The axle of a robot's knee. It is fixed in the shin and turns with it through 120°, to and fro, in two sealed bearings in the thigh.

From the middle of the knee, along the axis: the bearings' inner rings, 20 mm bore and 16 mm wide, start 24.5 mm out on each side. The shin has a reamed 20 mm bore from 24.4 mm on one side to 22.4 mm on the other. The axle goes in from the shorter side and must end up in the right place without measuring.

The knee's link pulls off centre, so one bearing gets the most: 13.4 kN at the end of the range, with the robot stepping on that leg. Dry, indoors. We need 80 a year.

A plain turned shaft does it, in 42CrMo4 and blackened, 81 mm long so that it ends flush with both bearings.

The load of 13.4 kN acts in the middle of the bearing. On the short side that is 32.5 − 22.4 = 10.1 mm from the shin's edge, and bends the axle with 135 N m. A 20 mm shaft with an 11 mm bore has a section modulus of 713 mm³, so the stress is 190 MPa, modest for this steel. The bore takes out 30 % of the weight and only 9 % of the bending strength.

The middle is 20.06 mm, a firm press fit in the shin. The bearing journals are 20.01, so the leading one goes the first 18 mm into the shin's bore with little force and lines the axle up. The real press takes the other 45 mm. A collar, 25 mm across and 2 mm thick, fills the gap on the short side and stops the axle in its place. It also leaves 0.1 mm to the bearing ring. Chamfers of 1 mm lead the rings on.

The part in CadQuery (millimetres):

```python
"""Knee axle. It is pressed through the shin up to its collar."""

import cadquery as cq

PIN_TIGHT = 0.06
JOURNAL_TIGHT = 0.01  # k5, in a ball bearing
BALL_BEARINGS = {"6800": (10, 19, 5), "6801": (12, 21, 5), "6802": (15, 24, 5), "3004": (20, 42, 16), "6808": (40, 52, 7)}
FORK_BOSS = 24.5
AXLE_COLLAR = (25, 2)

(d, _, wide), (collar, thick) = BALL_BEARINGS["3004"], AXLE_COLLAR
journal, end, stop = d + JOURNAL_TIGHT, FORK_BOSS + wide, FORK_BOSS - 0.1
pin = d + PIN_TIGHT

axle = (
    cq.Workplane("XZ")
    .moveTo(11 / 2, -end)
    .lineTo(journal / 2 - 1, -end)
    .lineTo(journal / 2, 1 - end)
    .lineTo(journal / 2, 1 - FORK_BOSS)
    .lineTo(pin / 2, 2 - FORK_BOSS)
    .lineTo(pin / 2, stop - thick)
    .lineTo(collar / 2, stop - thick)
    .lineTo(collar / 2, stop)
    .lineTo(journal / 2, stop)
    .lineTo(journal / 2, end - 1)
    .lineTo(journal / 2 - 1, end)
    .lineTo(11 / 2, end)
    .close()
    .revolve(360, (0, 0), (0, 1))
)

result = axle
```
